This body joins filter and regulator in a compressed-air unit at 1.0 MPa (1.5 proof); 100,000 are needed a year, from a die with at most four side slides. Air enters left and leaves right on one axis through G1/2 pipes, or through a spacer with a 22x2 O-ring and two pegs, 3.7 mm thick and diagonally opposite, 11.35 mm beside and 11.35 mm above or below the axis, held by 20° wedges 16.4 mm high that grip front and rear, 3 mm from the end face; G1/4 gauges for outlet pressure face front and rear. With heights from that axis, an M36x1.5 cap from above stops at +13.5 over a diaphragm rim 32.4 across lying at +12, an M18x1 valve seat rests at −7, an M28x1.5 filter stem seats from below at −25, and a bowl sealing in a 56 mm bore hangs on six lugs, 11 wide and 61.6 across, which bear at −31 after a 30° twist and pull with 2,460 N.

Openings on six sides and this volume call for die casting. I use A380: the die halves open to front and rear and form the outside with the gauge bosses, and four slides form the ports and the bores of tower and collar. Seats and threads keep up to 0.5 mm of stock for machining.

The inlet thread runs 18.5 mm deep, straight into a cored slot of 6.4 x 20 mm that leads down to the bowl, so no lip is left at its end. The outlet is drilled 13 mm wide into the diaphragm chamber, and 3 mm holes from both gauge ports meet it.

The cap tightens on a machined step, 1.5 mm above the diaphragm's seat, so the rubber's squeeze doesn't depend on torque. The bowl's ledges are 3.5 mm high and overlap the lugs by 2 mm: 2,460 / (6 × 11 × 3.5) = 11 MPa in shear. One of the six gaps between them is wider, for a stop that limits the twist. Four cored holes lighten each end face, and two of them take the spacer's pegs.

The model, in build123d:

```python
"""Regulator body."""

from functools import cache
from math import radians, tan
from build123d import *

BODY_L = 75
BLOCK = 30
COLLAR_D, COLLAR_TOP, COLLAR_BOTTOM = 66.5, -12, -34.5
SEAL_D, LEAD_IN, CEILING = 56, 0.75, -16  # the bowl's seal bore
LEDGE_Z, LEDGE_D, GROOVE_D, GROOVE_H, LUGS, GAP_W, STOP_GAP = -31, 57.6, 62, 4.5, 6, 11.6, 17.8  # bayonet
PORT_D = 20.96
PORT_DRILL = 19
PORT_THREAD = 14.5
PORT_DEPTH = 17.5
POCKET_W, POCKET_H, POCKET_DEPTH, POCKET_EDGE, WEDGE = 3.5, 17, 2, 3, 20
CORNER, CORNER_D = 11.35, 4  # cored holes in the end faces, which also take the spacer's pegs
CORING = [(x, y) for x in (-20.5, 20.5) for y in (-10.3, 10.3)]
STOCK, MOUTH = 0.5, 0.25  # machining stock; chamfer beyond a thread's major diameter
TOWER_D, TOWER_TOP = 43, 26
INLET_THREAD, INLET_DEPTH = 18.5, 19.5  # the tap runs two pitches into the cored way down, and leaves no lip
GAUGE_X, GAUGE_FACE = 15, 27
GAUGE_PORT = 13.16
GAUGE_DRILL = 11.8
GAUGE_THREAD = 12.5
BONNET_THREAD = 36
BONNET_Z = 13.5
BONNET_TAP_Z = 15.8
BEAD_D = 32.8
DIAPHRAGM_Z = 12
CHAMBER_D = 28
FLOOR_Z = -7
WEB_Z = -13
SEAT_THREAD = 18
OUTLET_D = 13
OUTLET_DEPTH = 27
STEM_THREAD = 28
BOSS_Z = -25
CUT = Mode.SUBTRACT


def slope(degrees):
    return tan(radians(degrees))


def spin(*points, on=Plane.XY, mode=Mode.ADD):
    """Revolves an outline of (radius, height) or (radius, height, corner radius) about the plane's normal."""
    with BuildSketch(Plane.XZ) as outline:
        Polygon(*[p[:2] for p in points], align=None)
        for r, z, corner in (p for p in points if len(p) == 3):
            fillet(outline.vertices().sort_by_distance((r, z, 0))[0], corner)
    add(on.location * Solid.revolve(outline.sketch.face(), 360, Axis.Z), mode=mode)


def rod(d, start, end, draft=0, at=(0, 0), on=Plane.XY, mode=Mode.ADD):
    """A round of diameter d at start, which narrows toward end by its draft."""
    spin((0, start), (d / 2, start), (d / 2 - abs(end - start) * slope(draft), end), (0, end), on=Plane(on.from_local_coords(at), on.x_dir, on.z_dir), mode=mode)


def drill(d, depth, on):
    """A drilled hole with its point, into the face that the plane lies on."""
    spin((0, 1), (d / 2, 1), (d / 2, -depth), (0, -depth - d / 2 / slope(59)), on=on, mode=CUT)


def bore(d, depth, on):
    """A thread or a seal's bore with the chamfer at its mouth, into the face that the plane lies on."""
    spin((0, 0), (d / 2 + MOUTH, 0), (d / 2, -MOUTH), (d / 2, -depth), (0, -depth), on=on, mode=CUT)


def facing(origin, normal):
    return Plane(origin, z_dir=normal)


def both_sides(out):
    """Upright planes in front and behind, facing outward."""
    return Plane.XZ.offset(out), Plane.XZ.rotated((0, 0, 180)).offset(out)


@cache
def make_head():
    """The casting's port block, bowl collar, bayonet gaps, wedge pockets and flow arrow."""
    half, side = BLOCK / 2, BLOCK / 2 * (1 - slope(1))
    with BuildPart() as head:
        with BuildSketch(Plane.YZ):
            Polygon((0, half), (-half + 1, side), (-half, side - 1), (-half, 1 - side), (-half + 1, -side), (0, -half),
                    (half - 1, -side), (half, 1 - side), (half, side - 1), (half - 1, side), align=None)
        extrude(amount=BODY_L / 2 + STOCK, both=True)
        chamfer(head.edges().group_by(Axis.X)[0] + head.edges().group_by(Axis.X)[-1], 0.8 + STOCK)
        rim = COLLAR_BOTTOM - STOCK
        spin((0, rim), (COLLAR_D / 2, rim), (COLLAR_D / 2, COLLAR_TOP - 0.6, 2), (0, COLLAR_TOP + 1.2))
        rod(SEAL_D - 0.6, rim, CEILING, 1, mode=CUT)
        with BuildSketch(Plane.XY.offset(rim)):
            with PolarLocations(SEAL_D / 2, LUGS, 30):
                Rectangle(10, GAP_W + 0.2)
            with Locations((0, SEAL_D / 2)):  # the bowl's stop swings in this wider gap
                Rectangle(STOP_GAP, 10)
            Circle(GROOVE_D / 2 + 0.3, mode=Mode.INTERSECT)
        extrude(amount=LEDGE_Z + 1 - rim, taper=2, mode=CUT)
        with BuildSketch(*both_sides(half)):
            with GridLocations(BODY_L - 2 * POCKET_EDGE - POCKET_W, 0, 2, 1):
                Rectangle(POCKET_W, POCKET_H)
        extrude(amount=-POCKET_DEPTH, taper=WEDGE, mode=CUT)
        with BuildSketch(Plane.XY.offset(CEILING)):  # coring beside the ports
            with Locations(CORING):
                Rectangle(6, 4)
        extrude(amount=7, taper=4, mode=CUT)
        with BuildSketch(Plane.XY.offset(half - 0.5)):
            Polygon((-33.5, -2.8), (-26.5, 0), (-33.5, 2.8), align=None)
        extrude(amount=1.1)
    return head.part


def core_corners(way, front, rear):
    """Four cored holes in one end face; front and rear are the depths of the upper two."""
    for y, z, depth in ((-CORNER, CORNER, front), (CORNER, CORNER, rear), (-CORNER, -CORNER, 10), (CORNER, -CORNER, 10)):
        rod(CORNER_D, way * (BODY_L / 2 + STOCK), way * (BODY_L / 2 - depth), 1.3, at=(y, z), on=Plane.YZ, mode=CUT)


def machine_head(inlet=(PORT_THREAD, PORT_DEPTH)):
    """Machines the end faces, G1/2 ports, seal bore and bayonet groove."""
    for way, tapped, drilled in ((-1, *inlet), (1, PORT_THREAD, PORT_DEPTH)):
        end = facing((way * BODY_L / 2, 0, 0), (way, 0, 0))
        rod(2 * BLOCK, 0, 2, on=end, mode=CUT)
        rod(PORT_DRILL, 0, -drilled, on=end, mode=CUT)
        bore(PORT_D, tapped, end)
    rod(COLLAR_D + 2, COLLAR_BOTTOM, COLLAR_BOTTOM - 1, mode=CUT)
    mouth = LEDGE_Z + GROOVE_H
    spin((0, COLLAR_BOTTOM), (LEDGE_D / 2 + LEAD_IN, COLLAR_BOTTOM), (LEDGE_D / 2, COLLAR_BOTTOM + LEAD_IN / slope(30)), (LEDGE_D / 2, LEDGE_Z),
         (GROOVE_D / 2, LEDGE_Z), (GROOVE_D / 2, mouth), (SEAL_D / 2 + LEAD_IN, mouth), (SEAL_D / 2, mouth + LEAD_IN / slope(30)),
         (SEAL_D / 2, CEILING), (19, CEILING), (19, BOSS_Z - 1), (0, BOSS_Z - 1), mode=CUT)


def make_regulator_casting():
    with BuildPart() as casting:
        add(make_head())
        spin((0, CEILING), (TOWER_D / 2, CEILING), (TOWER_D / 2, TOWER_TOP - 0.6), (TOWER_D / 2 - 0.6, TOWER_TOP), (0, TOWER_TOP))
        with BuildSketch(Plane.XZ):  # gauge bosses
            with Locations((GAUGE_X, 0)):
                Circle(10.5)
                Rectangle(8, 14, align=(Align.CENTER, Align.MAX))
        extrude(amount=GAUGE_FACE, taper=1, both=True)
        rod(34, CEILING, BOSS_Z - STOCK)  # boss for the filter stem
        rod(BONNET_THREAD - 2, TOWER_TOP, BONNET_Z + STOCK, 1.5, mode=CUT)
        rod(BEAD_D - 2 * STOCK, BONNET_Z + STOCK, DIAPHRAGM_Z + STOCK, 3, mode=CUT)
        rod(CHAMBER_D, DIAPHRAGM_Z + STOCK, FLOOR_Z + STOCK, 1.5, mode=CUT)
        rod(SEAT_THREAD - 1.6, FLOOR_Z + STOCK, WEB_Z - STOCK, 2, mode=CUT)
        rod(STEM_THREAD - 2, BOSS_Z - STOCK, WEB_Z - STOCK, 1.5, mode=CUT)
        with BuildSketch(Plane.XY.offset(TOWER_TOP)):  # notch in the rim
            with Locations((0, -TOWER_D / 2 + 2)):
                Rectangle(6.7, 8)
        extrude(amount=-3.5, taper=3, mode=CUT)
        with BuildSketch(Plane.XY.offset(CEILING)):  # the inlet's way down to the bowl
            with Locations((-20.2, 0)):
                RectangleRounded(6.4, 20, 2)
        extrude(amount=25, taper=1.5, mode=CUT)
        spin((16.4, BOSS_Z - 1), (16.9, CEILING + 3.5), (19.3, CEILING + 3.5), (19.9, BOSS_Z - 1), mode=CUT)  # coring round that boss
        core_corners(-1, 11.5, 11.5)
        core_corners(1, 21, 21)
        for way, depth in ((-1, 12.5), (1, PORT_DEPTH - STOCK)):
            rod(PORT_DRILL - 0.4, STOCK, -depth, 1.2, on=facing((way * BODY_L / 2, 0, 0), (way, 0, 0)), mode=CUT)
            rod(GAUGE_DRILL - 0.5, 0, -14.5, 1.5, on=facing((GAUGE_X, way * GAUGE_FACE, 0), (0, way, 0)), mode=CUT)
        rod(OUTLET_D - 0.5, BODY_L / 2 - PORT_DEPTH + STOCK, CHAMBER_D / 2 + 1.5, 3, on=Plane.YZ, mode=CUT)
    return casting.part


with BuildPart() as body:
    add(make_regulator_casting())
    machine_head((INLET_THREAD, INLET_DEPTH))
    rod(BONNET_THREAD - 1.5, TOWER_TOP, BONNET_Z, mode=CUT)  # the bonnet is tightened on this step, which sets the bead's squeeze
    rod(BEAD_D, BONNET_Z, DIAPHRAGM_Z, mode=CUT)
    bore(BONNET_THREAD, TOWER_TOP - BONNET_TAP_Z, Plane.XY.offset(TOWER_TOP))
    rod(CHAMBER_D - 2, DIAPHRAGM_Z, FLOOR_Z, mode=CUT)
    rod(SEAT_THREAD + 4, FLOOR_Z, FLOOR_Z - 1.2, mode=CUT)  # O-ring seat
    bore(SEAT_THREAD, FLOOR_Z - 1.2 - WEB_Z, Plane.XY.offset(FLOOR_Z - 1.2))
    rod(38, BOSS_Z - 1, BOSS_Z, mode=CUT)
    rod(STEM_THREAD - 1.5, BOSS_Z, WEB_Z, mode=CUT)
    bore(STEM_THREAD, WEB_Z - 2.5 - BOSS_Z, facing((0, 0, BOSS_Z), (0, 0, -1)))
    drill(OUTLET_D, OUTLET_DEPTH, facing((BODY_L / 2, 0, 0), (1, 0, 0)))
    for way in (-1, 1):
        boss = facing((GAUGE_X, way * GAUGE_FACE, 0), (0, way, 0))
        drill(GAUGE_DRILL, GAUGE_THREAD + 2.5, boss)
        bore(GAUGE_PORT, GAUGE_THREAD, boss)
        drill(3, GAUGE_FACE - 3, boss)

result = body.part
```
